Near-boiling water for a coffee robot's kettle leaves through this outlet. A level steel pipe, 32 mm across, runs above the kettle; take its axis as zero height. Inside is a steel block with an M10 thread pointing straight down and a 5 mm water way. The thread begins 13.8 mm below the axis and is 9.2 mm deep, and the pipe's wall has a clearance hole there.

The kettle's mouth is 95 mm below the axis, and the arm lifts the kettle 54 mm, clear of its seat's 34 mm wall, before moving it away. The water must fall as one straight stream into the mouth. The outlet has to unscrew for descaling with an ordinary spanner. 100 a year.

Drinking water close to 100 °C calls for stainless steel, so I turn this from 304 bar, drill it through and passivate it.

The M10 stud is 9 mm long. The shoulder stops on the outside of the pipe, 16 mm from its axis, so 6.8 mm of thread enters the block, with sealant. The bore is 5 mm, the same as the water way, and has no step to break up the stream.

The body is 20 mm across and 18 mm long, which puts its end 34 mm below the pipe's axis. The lifted kettle's mouth comes up to 41 mm below, so only 7 mm remain between them. Two flats, 17 mm apart and 9.7 mm long in the middle, take a spanner from underneath. The turned outer edges are chamfered, since hands and cloths pass here. The flats cut 1.5 mm deep, so a 1 mm chamfer at the end would stop 0.5 mm short of them and leave a sharp edge: it is 1.8 mm, which reaches 0.3 mm past them. At their top the flats run out at 45 degrees, where a square step would be sharp too. The outer edges that they leave are then all about 127 degrees or more, blunter than a nut's corners, and only need deburring.

The part in FreeCAD (millimetres):

```python
"""Tap nozzle. Screwed into the block with thread sealant.

z = 0 is the shoulder, 16 mm below the pipe's axis; +z points up into the block.
"""

import FreeCAD as App
import Part
from FreeCAD import Vector

LEAD_IN = 0.5


def half_section(points):
    """A face to revolve about z, from (radius, z) corners."""
    corners = [Vector(r, 0, z) for r, z in points]
    return Part.Face(Part.makePolygon(corners + corners[:1]))


def chamfered(corners):
    """(diameter, z) corners as (radius, z) points; a third number breaks that corner."""
    points, out = [Vector(c[0] / 2, c[1], 0) for c in corners], []
    for k, (corner, p) in enumerate(zip(corners, points)):
        beside = (points[k - 1], points[(k + 1) % len(points)])
        out += [p + (q - p).normalize() * corner[2] for q in beside] if corner[2:] else [p]
    return [(round(p.x, 4), round(p.y, 4)) for p in out]


NOZZLE_STUD = 9
NOZZLE_FLATS = 17
TAP_WAY = 5


def nozzle_profile():
    """The chamfer at the end reaches past the flats."""
    return chamfered([(TAP_WAY, NOZZLE_STUD), (10, NOZZLE_STUD, 1), (10, 0), (20, 0, LEAD_IN), (20, -18, 1.8), (TAP_WAY, -18)])


part = half_section(nozzle_profile()).revolve(Vector(0, 0, 0), Vector(0, 0, 1), 360)
flat = NOZZLE_FLATS / 2
side = half_section([(flat, -18), (flat, -8), (flat + 2, -6), (flat + 2, -18)])  # runs out at 45 degrees, and leaves no sharp step
side.translate(Vector(0, -10, 0))
cutter = side.extrude(Vector(0, 20, 0))
part = part.cut(cutter).cut(cutter.mirror(Vector(0, 0, 0), Vector(1, 0, 0)))

result = part.removeSplitter()
Part.show(result)
```
